So that a towed cart can lean on uneven ground, its coupling rolls about the drawbar's axis. This part is the inner member of that joint; 60 a year.

Datum: the plane where the joint's first bush begins; z toward the cart.
- In front, at z -8, it is welded to a steel shank 32 wide x 22 high.
- Bushes: 30 bore, from z 0 to 15 and from z 35 to 51. The first has a 44 flange at z 0 to 3 that takes thrust. The housing's bore narrows behind z 51.
- A 10 mm cross pin, fixed in the housing at z 25 and upright, passes through the axis. It must carry the 3,000 N pull and end the roll at 10 degrees each way.
- Side load: 1,000 N, acting 720 ahead of z 0, when the robot's tyres slide.

Bending decides the steel. 1,000 N at 720 mm is 720 N m, and a 29.9 mm journal has 2,624 mm3: about 275 MPa where it leaves the collar. S235 would yield. S355 holds and still welds well to the shank.

The collar is 46 mm across and 8 mm thick. It covers the bush's flange for thrust and gives the weld a ledge all round the shank. The journal runs 51 mm, through both bushes, with a chamfered end.

The cross pin passes through a slot 14.7 mm wide and 10.4 mm along the axis. The width lets the 10 mm pin swing 10 degrees each way before it meets the slot's sides; the length leaves 0.2 mm before and behind it, so from the collar's thrust to the pull the joint has 0.2 mm of play. The slot runs upright, so it takes metal from the middle of the section, where sideways bending hardly stresses it.

The pin is turned from bar and parted off, and the slot is milled before welding.

The model, in CadQuery:

```python
"""Swivel pin. From the rear face of its collar, which is welded to the shank."""

from math import asin, radians, sin
import cadquery as cq

BUSH_FLANGE = 3
KING_D = 30
SWIVEL_SEAT = 48
SWIVEL_COLLAR = (46, 8)
TWIST, CROSS_D, CROSS_AT = 10, 10, 22  # a cross pin in a slot carries the pull and ends the roll
CROSS_SLOT = ((KING_D - 0.1) * sin(radians(TWIST) + asin(CROSS_D / (KING_D - 0.1))), CROSS_D + 0.4)

(collar, t), journal, end = SWIVEL_COLLAR, KING_D - 0.1, BUSH_FLANGE + SWIVEL_SEAT
body = (
    cq.Workplane("XY")
    .circle(journal / 2)
    .extrude(end)
    .faces(">Z")
    .chamfer(1)
    .union(cq.Workplane("XY").circle(collar / 2).extrude(-t))
)
slot = (
    cq.Workplane("YZ", origin=(0, 0, BUSH_FLANGE + CROSS_AT))
    .slot2D(*CROSS_SLOT)
    .extrude(KING_D, both=True)
)
pin = body.cut(slot)

result = pin
```
